- One of 12 coils of a servo motor, each on its own tooth, wound before the tooth enters the yoke. Four in series make a phase and must link about 0.033 Wb; a tooth carries 0.14 mWb.
- Current: 2 A continuous, 6 A peak. In its resin the copper may carry 5.1 A/mm².
- Lined tooth: 3.86 x 26.5 mm in section, corners rounded 0.6. The turns lie between 14.93 and 25.62 mm from the motor axis.
- Next coils: the slots' middle planes pass through the motor axis, 15° to each side of the tooth. Paper 0.13 mm thick stands in some of them.
- The lined tooth's section includes 1 mm of plastic beyond the steel at each end. A circuit board lies 5.6 mm beyond the steel at the rear.
- Terminals: two 0.8 mm pins at the rear, 1.9 mm either side of the tooth's middle and 13.85 mm from the axis. They are free from 3.1 to 5.6 mm beyond the steel.
- 600,000 a year.

The flux sets the turns: 0.033 / (4 × 0.00014) = 59, so I take 60. Enamelled copper of 0.71 mm has 0.396 mm², which gives 2 / 0.396 = 5.05 A/mm², just inside the limit.

Because the tooth is wound in the open, the wire can be laid in nested layers. Over its enamel it measures up to 0.762 mm, so 14 turns fill 10.67 of the 10.69 mm available. The layers hold 14, 13, 13, 10, 7 and 3 turns, and the coil's side follows the 15° line, about 0.1 mm short of the slot's middle. The separating paper still fits. Copper fills 60 × 0.396 = 23.8 of 36.3 mm², or 0.65.

Where the layers cross they do not nest: 6 × 0.762 = 4.6 mm. With the plastic below, the end turns stand 5.6 mm beyond the steel, just under the board.

Start and finish rise at the inner end and take two turns round each pin, 0.3 mm clear of the plastic, so that soldering does not melt it.

CAD program (CadQuery, mm):

```python
"""Coil. The layers fill the tooth's share of the circle, up to their full build.

The tooth stands along y, with y = 0 on the motor axis; z = 0 is the middle of the steel, and the rear is toward +z.
"""

from math import radians, tan
import cadquery as cq

EDGE = 0.3
SLOTS = 12
SHEET = 0.35
SHEETS = 70
STACK_L = SHEET * SHEETS
HALF_SLOT = 180 / SLOTS
TOOTH_W = 3.5
SHOE_Y = 14.75
YOKE_Y = 25.8
LINER_T, LINER_OUT = 0.18, 0.4  # aramid paper lines the slots, and stands out at both ends of the stack
LINER_L = STACK_L + 2 * LINER_OUT
SADDLE_H = 1
CHEEK_H = 3.1
COIL_Y, COIL_GAP, BUILD = (SHOE_Y + LINER_T, YOKE_Y - LINER_T), 0.2, 4.6  # the build of six layers where they cross
WIRE_D = 0.71
COIL_PINS = [(1.9, 13.85), (-1.9, 13.85)]
COIL_PIN_D = 0.8


def half_width(y, gap):
    """Half of the room that one wound tooth has at a height."""
    return y * tan(radians(HALF_SLOT)) - gap / 2


FLANKS = [
    cq.Location((0, 0, 0), (0, 1, 0), angle) * cq.Location((0, 0, TOOTH_W / 2))
    for angle in (90, -90)
]


def liner_legs():
    """How far the paper reaches from the tooth's flank, along the shoe and along the yoke."""
    return [half_width(y, COIL_GAP) - TOOTH_W / 2 for y in COIL_Y]


def make_liner():
    """A channel of paper along x; z = 0 is the tooth's flank."""
    short, long = liner_legs()
    return (
        cq.Workplane("YZ", origin=(-LINER_L / 2, 0, 0))
        .polyline([
            (SHOE_Y, short),
            (SHOE_Y, 0),
            (YOKE_Y, 0),
            (YOKE_Y, long),
            (YOKE_Y - LINER_T, long),
            (YOKE_Y - LINER_T, LINER_T),
            (SHOE_Y + LINER_T, LINER_T),
            (SHOE_Y + LINER_T, short),
        ])
        .close()
        .extrude(LINER_L)
        .edges("|X").edges(">>Z[1]").fillet(LINER_T)
        .edges("|X").edges("<Z").fillet(2 * LINER_T)
    )


def turn_outline(y, build=0):
    """Liners and saddles at a height, with a build of wire on them."""
    outline = (
        cq.Sketch()
        .rect(TOOTH_W + 2 * (LINER_T + build), STACK_L + 2 * (SADDLE_H + build))
        .vertices()
        .fillet(SADDLE_H - LINER_OUT + build)
    )
    return cq.Workplane("XZ", origin=(0, y, 0)).placeSketch(outline)


(inner, outer), wrap = COIL_Y, STACK_L / 2 + CHEEK_H + EDGE
least = half_width(inner, COIL_GAP) - TOOTH_W / 2 - LINER_T
full_y = inner + (BUILD - least) / tan(radians(HALF_SLOT))

coil = (
    turn_outline(outer, BUILD).extrude(outer - full_y)
    .union(turn_outline(full_y, BUILD).extrude(full_y - inner, taper=HALF_SLOT))
    .cut(turn_outline(outer).extrude(outer - inner))
)
liner = make_liner().val()
for flank in FLANKS:
    coil = coil.cut(cq.Workplane(obj=liner.moved(flank)))

# start and finish rise along the cheek
leads = (
    cq.Workplane("XY", origin=(0, 0, wrap))
    .pushPoints([(x, inner + WIRE_D / 2) for x, _ in COIL_PINS])
    .rect(WIRE_D, WIRE_D)
    .extrude(-2)
)

# and are wrapped round the pins, clear of the plastic
reach = inner + WIRE_D - COIL_PINS[0][1]
wraps = (
    cq.Workplane("XY", origin=(0, 0, wrap))
    .pushPoints(COIL_PINS)
    .circle(COIL_PIN_D / 2 + WIRE_D)
    .extrude(2 * WIRE_D)
    .pushPoints([(x, y + reach / 2) for x, y in COIL_PINS])
    .rect(WIRE_D, reach)
    .extrude(2 * WIRE_D)
    .pushPoints(COIL_PINS)
    .circle(COIL_PIN_D / 2)
    .cutBlind(2 * WIRE_D)
)

result = coil.union(leads).union(wraps)
```
